Where a vacuum oven's hot chamber is screwed to its painted sheet-steel front, a spacer has to hold the two 3 mm apart and pass as little heat as possible. The chamber's flange is 284 mm across and reaches about 110 °C; the front's opening is 250 mm across, with an 88 mm wide channel at the top that reaches 137 mm from the axis and must stay clear, and four M6 screws on a 266 mm circle at 45° clamp the joint. The door seals on the flange but hangs from the front with only 0.3 to 0.5 mm of float, so the spacer must not settle under the screws. Yearly need: 200, in dry indoor air.

Heat and clamping together point to mica. It insulates, is untroubled by 110 °C and stays hard under the screws, whereas a rubber gasket would go on settling and use up the door's 0.3 mm of float. The ring is cut from flat 3 mm sheet.

Heat flow follows the contact area, so the ring is only 5 mm wide and follows the edge of the opening, channel included. That is about 4,500 mm², against some 13,000 mm² for a gasket as wide as the flange.

A 5 mm ring ends at 130 mm radius, too far in to surround screws at 133 mm. Four round lobes, 15 mm across, therefore carry the 6.6 mm holes and support the joint right where it is clamped. They leave at least 4.2 mm of mica round each hole, more than the sheet's thickness, so the webs don't break out in cutting.

CAD program (FreeCAD, mm):

```python
"""Heat break."""

import math

import FreeCAD as App
import Part
from FreeCAD import Vector

BREAK_W = 5
BREAK_T = 3
MOUTH_R, CHANNEL_R, CHANNEL_W = 125, 137, 88  # heater clamps, leads and sensors lie in a channel along the chamber's top
FLANGE_BOLTS_R = 133
FLANGE_BOLTS = (45, 135, 225, 315)


def mouth_outline(grow=0):  # lets the chamber pass with its heaters on
    mouth_r, channel_r = MOUTH_R + grow, CHANNEL_R + grow
    x = CHANNEL_W / 2 + grow
    y_mouth = math.sqrt(mouth_r**2 - x**2)
    y_channel = math.sqrt(channel_r**2 - x**2)
    right, top_right = Vector(x, y_mouth, 0), Vector(x, y_channel, 0)
    left, top_left = Vector(-x, y_mouth, 0), Vector(-x, y_channel, 0)
    wire = Part.Wire([
        Part.LineSegment(right, top_right).toShape(),
        Part.Arc(top_right, Vector(0, channel_r, 0), top_left).toShape(),
        Part.LineSegment(top_left, left).toShape(),
        Part.Arc(left, Vector(0, -mouth_r, 0), right).toShape(),
    ])
    return Part.Face(wire).extrude(Vector(0, 0, BREAK_T))


def at_flange_bolts(radius):
    # each cylinder's seam faces the ring's centre
    cylinder = Part.makeCylinder(radius, BREAK_T, Vector(-FLANGE_BOLTS_R, 0, 0))
    return [cylinder.rotated(Vector(0, 0, 0), Vector(0, 0, 1), angle) for angle in FLANGE_BOLTS]


ring = mouth_outline(BREAK_W).multiFuse(at_flange_bolts(7.5)).removeSplitter()
ring = ring.cut([mouth_outline()] + at_flange_bolts(6.6 / 2))

result = ring
Part.show(result)
```
